A plate carries a delivery robot's upper body and its lower door drive. Positions in mm from the robot's centre, y forward:

- Below, standoffs (9 mm pilots, M6): (±175, ±105).
- Above, posts (M6 from below): (±175, ±140), with 3 mm dowels at ±(6.5, 6.5) from each.
- Bearing housings, 30 mm: (±75, 143), (±118, 160); M3 at 18.5 mm radius, 60/180/300 degrees, mirrored on the left.
- Motor: its 23 mm pulley passes through at (75, 65.4), sliding from 6 forward to 2 back; M4 at x = 53 and 97, y = 71.4 and 45.4.
- Lock, M4: (-127.8, 126.4), (-115.2, 98.1).
- Sensors and buffers, M3: (117.9, 123.9), (44.2, 107.5), (-101, 142.4), (-51.7, 131.4).
- Flush M4 screws from above: (±95, 194), (±166, 163), (0, 190).
- Access to a board below: |x| < 85, y < -100.
- Room: |x| < 198 for |y| < 158; y from -213 to 206 for |x| < 150.
- Load 500 N; 1,000 yearly.

The neighbours set the holes; thickness and outline are mine. The plate is 5052-H32, 4.76 mm thick, laser cut flat. That gives an M4 thread nearly seven turns and an M3 more than nine, so drive and lock screw straight into it without nuts.

Strength is no issue. Each post stands 35 mm from its standoff and brings 125 N, or 4.4 N m. The arm there is 99 mm wide, less the 9.3 mm hole: 13 MPa.

Laser cutting places all four housing holes in one setting, which the gears on the inner pair need. The holes are 30.2 mm for 30 mm housings.

The motor's window is a slot, so that the motor can slide to tighten its belt. A notch 176 mm wide, open to the rear, gives access to the board and leaves an arm on each side for the rear posts. The five flush screws get 9 mm countersinks. The front corners are cut off to follow the doors.

CAD program (CadQuery, mm):

```python
"""Lower deck."""

import math
import cadquery as cq

WELL_W, WELL_L, WELL_AT = 176, 116, (0, -155)  # the notch over the power board; cables rise here too
ROOF_BOSSES = [(-166, 163), (0, 190), (166, 163)]  # three of the flush screws; they hold up the top of the shell below
PILOT_HOLE_D = 9.3
STANDOFFS = [(x, y) for y in (-105, 105) for x in (-175, 175)]
DECK_T = 4.76
POST_X = 175
POST_Y = 140
DOWEL_D = 3
DOWELS = [(-6.5, -6.5), (6.5, 6.5)]
CRANK_AT = (75, 143)
CRANK_ANGLE = 156
CRANK_TAIL = 30
GUIDE_LINK_AT = (118, 160)
DOOR_SWEEP = 107
HOUSING_D = 30
HOUSING_PCD = 37
HOUSING_ANGLES = (60, 180, 300)
MOTOR_AT = (CRANK_AT[0], CRANK_AT[1] - 77.6)
MOTOR_SLIDE, MOTOR_SLACK = 8, 6  # the motor slides on its slotted foot: so far in all, and so far toward the crank, which frees the belt
MOTOR_WINDOW_D = 25
MOTOR_HOLES = [(x, y) for x in (-22, 22) for y in (6, -20)]
GUARD_SCREWS = [(-95, 194), (95, 194)]
SENSOR_SCREW_R = 47
BUFFER_D = 10
TAIL_W = 10
LOCK_R = 33
LOCK_HOLES = [(22, -15.5), (22, 15.5)]
BOLT_W = 8
BOLT_GAP = 0.2


def both_sides(half):
    """A symmetric polygon from its corners on the right, bottom to top."""
    return [*half, *[(-x, y) for x, y in reversed(half)]]


def polar(origin, length, degrees):
    return (origin[0] + length * math.cos(math.radians(degrees)), origin[1] + length * math.sin(math.radians(degrees)))


def mirrored(points):
    return [*points, *[(-x, y) for x, y in points]]


def shifted(points, by):
    return [(x + by[0], y + by[1]) for x, y in points]


TAIL_ANGLES = (CRANK_ANGLE - 180, CRANK_ANGLE - 180 - DOOR_SWEEP)  # shut, open
LOCK_ANGLE = 180 - TAIL_ANGLES[0]
LOCK_AT = polar(polar((-CRANK_AT[0], CRANK_AT[1]), LOCK_R, LOCK_ANGLE), (TAIL_W + BOLT_W) / 2 + BOLT_GAP, LOCK_ANGLE + 90)
LOCK_SCREWS = [polar(polar(LOCK_AT, x, LOCK_ANGLE), y, LOCK_ANGLE + 90) for x, y in LOCK_HOLES]
HOUSING_SCREWS = mirrored([polar(pivot, HOUSING_PCD / 2, a) for pivot in (CRANK_AT, GUIDE_LINK_AT) for a in HOUSING_ANGLES])
SENSOR_SCREWS = [polar(CRANK_AT, SENSOR_SCREW_R, a) for a in TAIL_ANGLES]
BUFFERS = mirrored([polar(polar(CRANK_AT, CRANK_TAIL - 6, a), (TAIL_W + BUFFER_D) / 2, a + turn) for a, turn in zip(TAIL_ANGLES, (90, -90))])[2:]
POSTS = [(x, y) for y in (-POST_Y, POST_Y) for x in (-POST_X, POST_X)]
POST_DOWELS = [p for post in POSTS for p in shifted(DOWELS, post)]
SINKS = {4: 9, 5: 11.2}  # ISO 10642
DECK_FRONT = [(187, 158), (150, 205)]

# the notch over the power board, open to the rear
well = cq.Workplane("XY").center(*WELL_AT).rect(WELL_W, WELL_L).extrude(DECK_T).edges("|Z").fillet(10)

plate = (
    cq.Workplane("XY")
    .polyline(both_sides([(150, -200), (187, -158)] + DECK_FRONT))
    .close()
    .extrude(DECK_T)
    .edges("|Z")
    .fillet(6)
    .faces(">Z")
    .workplane(origin=(0, 0, DECK_T))
    .pushPoints(POSTS)
    .hole(6.6)
    .pushPoints(POST_DOWELS)
    .hole(DOWEL_D + 0.2)
    .pushPoints(mirrored([CRANK_AT, GUIDE_LINK_AT]))
    .hole(HOUSING_D + 0.2)
    .pushPoints([(MOTOR_AT[0], MOTOR_AT[1] + MOTOR_SLACK - MOTOR_SLIDE / 2)])
    .slot2D(MOTOR_SLIDE + MOTOR_WINDOW_D, MOTOR_WINDOW_D, 90)
    .cutThruAll()
    .pushPoints(shifted(MOTOR_HOLES, MOTOR_AT) + LOCK_SCREWS)
    .hole(4)  # M4
    .pushPoints(HOUSING_SCREWS + SENSOR_SCREWS + BUFFERS)
    .hole(3)  # M3
    .pushPoints(STANDOFFS)
    .hole(PILOT_HOLE_D)
    .pushPoints(GUARD_SCREWS + ROOF_BOSSES)
    .cskHole(4 + 0.5, SINKS[4], 90)
)

result = plate.cut(well)
```
